At the output end of an air motor, this part closes a 73 mm chamber against 7 bar and carries the front bearing, which sees up to 1.3 kN sideways. Measured from the chamber-side face and the shaft axis, it takes a 40 × 12 mm bearing whose inner face lies 6.5 mm out, a 40 × 7 mm shaft seal flush with its front end at 27.5 mm, and a 19 mm shaft neck; a mounting flange with a 56 H7 bore seats at 17.5 mm and is held by three M6 screws, 9.5 mm deep, at 38.5 mm radius and 74°, 210° and 330°. The chamber's axis lies 3.5 mm below the shaft, and about it are six M5 × 16 socket screws at 43 mm radius, every 60° from 0°, which must reach 7.5 mm into the body, and two 5 m6 dowels at 44.5 mm, 200° and 340°, standing 7 mm out; 3,000 are needed a year.

Air pushes on the plate with 0.7 × π/4 × 73² = 2.9 kN, and the bearing seat must stay true to the dowels. A sand-cast iron plate 17.5 mm thick does both; it is turned and drilled, and its inner face is ground.

One 40.015 mm bore takes bearing and seal from the front. The bearing's outer ring sits on a floor 6.5 mm from the chamber. A 31 mm relief keeps the inner ring off the iron, and a 20 mm hole clears the shaft neck.

The hub is 55.94 mm across, a running fit in the flange, so the flange is centred from the same piece as the bearing. Screw heads sink into 11 mm counterbores with 8.5 mm of iron beneath, which leaves the flange's seat flat. The M6 holes are blind and stop almost 4 mm short of the inner face, so they open no leak. The dowel holes are 5.02 mm, a slip fit.

The model, in FreeCAD:

```python
"""Drive plate. The inner face lies on z = 0."""

from math import cos, radians, sin, tan
import FreeCAD as App
import Part
from FreeCAD import Vector

M6 = (6, 1, 5)
FRONT_BEARING = (17, 40, 12)
POCKET_PLAY = 0.015
DOWEL_SLIP_HOLE = 5.02
DROP = 3.5  # body, bore and plates lie this far below the shaft
DRAFT = 2
EDGE_R = 1
SCREW_R, SCREW_ANGLES = 43, range(0, 360, 60)
SCREW_CLEAR = 5.5
DOWEL_R, DOWEL_ANGLES = 44.5, (200, 340)
MOUTH = 0.4  # countersink of tapped holes, a side
PLATE_D, PLATE_T, PLATE_EDGE, HUB_D, HUB_H = 101.6, 17.5, 0.6, 56, 27.5
HUB_PLAY = 0.06
FRONT_GRIP, FRONT_SINK_D = 8.5, 11
FRONT_FLOOR, FRONT_RELIEF_D, FRONT_WALL = 6.5, 31, 5
FLANGE_TAP, FLANGE_DRILL = 11.2, 12.8
FLANGE_SCREW_R, FLANGE_SCREW_ANGLES = 38.5, (74, 210, 330)
FRONT_NECK_D = 19
SHAFT_CLEAR = 1


def polar(r, angles, y=0):
    return [(r * cos(radians(a)), y + r * sin(radians(a))) for a in angles]


def lean(height):
    """What the castings' draft takes off over a height."""
    return height * tan(radians(DRAFT))


def point(d):
    """Length of a 140 degree drill's point."""
    return d / 2 * tan(radians(20))


def turned(*outline):
    """The solid that an outline of (radius, z) sweeps about Z."""
    points = [Vector(r, 0, z) for r, z in outline]
    face = Part.Face(Part.makePolygon(points + points[:1]))
    return face.revolve(Vector(0, 0, 0), Vector(0, 0, 1), 360)


def tapped(thread, tap_depth, drill_depth, mouth=MOUTH):
    """A countersunk, tapped blind hole that runs down from z = 0."""
    r, core = thread[0] / 2, thread[2] / 2
    return turned((0, 0), (r + mouth, 0), (r, -mouth), (r, -tap_depth), (core, -tap_depth),
                  (core, -drill_depth), (0, -drill_depth - point(2 * core)))


def drive_plate_blank():
    r = PLATE_D / 2
    blank = Part.makeCone(r - lean(PLATE_T), r, PLATE_T, Vector(0, -DROP, 0))
    return blank.makeFillet(EDGE_R, [e for e in blank.Edges if e.BoundBox.ZMax < 0.01])


def front_hub():
    r = (HUB_D - HUB_PLAY) / 2
    return [(r - 0.5, HUB_H), (r, HUB_H - 0.5), (r, PLATE_T)]


def front_pocket():
    """Lead-in, seat for seal and bearing, relief for the inner ring, and the shaft's hole."""
    seat, relief, hole = (FRONT_BEARING[1] + POCKET_PLAY) / 2, FRONT_RELIEF_D / 2, (FRONT_NECK_D + SHAFT_CLEAR) / 2
    return [(seat + 0.4, HUB_H), (seat, HUB_H - 1.1), (seat, FRONT_FLOOR), (relief, FRONT_FLOOR),
            (relief, FRONT_WALL), (hole, FRONT_WALL), (hole, 0)]


plate = drive_plate_blank()
plate = plate.makeChamfer(PLATE_EDGE, [e for e in plate.Edges if e.BoundBox.ZMin > PLATE_T - 0.01])
plate = plate.fuse(turned((0, HUB_H), *front_hub(), (0, PLATE_T)))
plate = plate.cut(turned((0, HUB_H), *front_pocket(), (0, 0)))
for x, y in polar(SCREW_R, SCREW_ANGLES, -DROP):
    plate = plate.cut(Part.makeCylinder(SCREW_CLEAR / 2, PLATE_T, Vector(x, y, 0)))
    plate = plate.cut(Part.makeCylinder(FRONT_SINK_D / 2, PLATE_T - FRONT_GRIP, Vector(x, y, FRONT_GRIP)))
for x, y in polar(DOWEL_R, DOWEL_ANGLES, -DROP):
    plate = plate.cut(Part.makeCylinder(DOWEL_SLIP_HOLE / 2, PLATE_T, Vector(x, y, 0)))
for x, y in polar(FLANGE_SCREW_R, FLANGE_SCREW_ANGLES):
    plate = plate.cut(tapped(M6, FLANGE_TAP, FLANGE_DRILL).translated(Vector(x, y, PLATE_T)))

result = plate.removeSplitter()
Part.show(result)
```
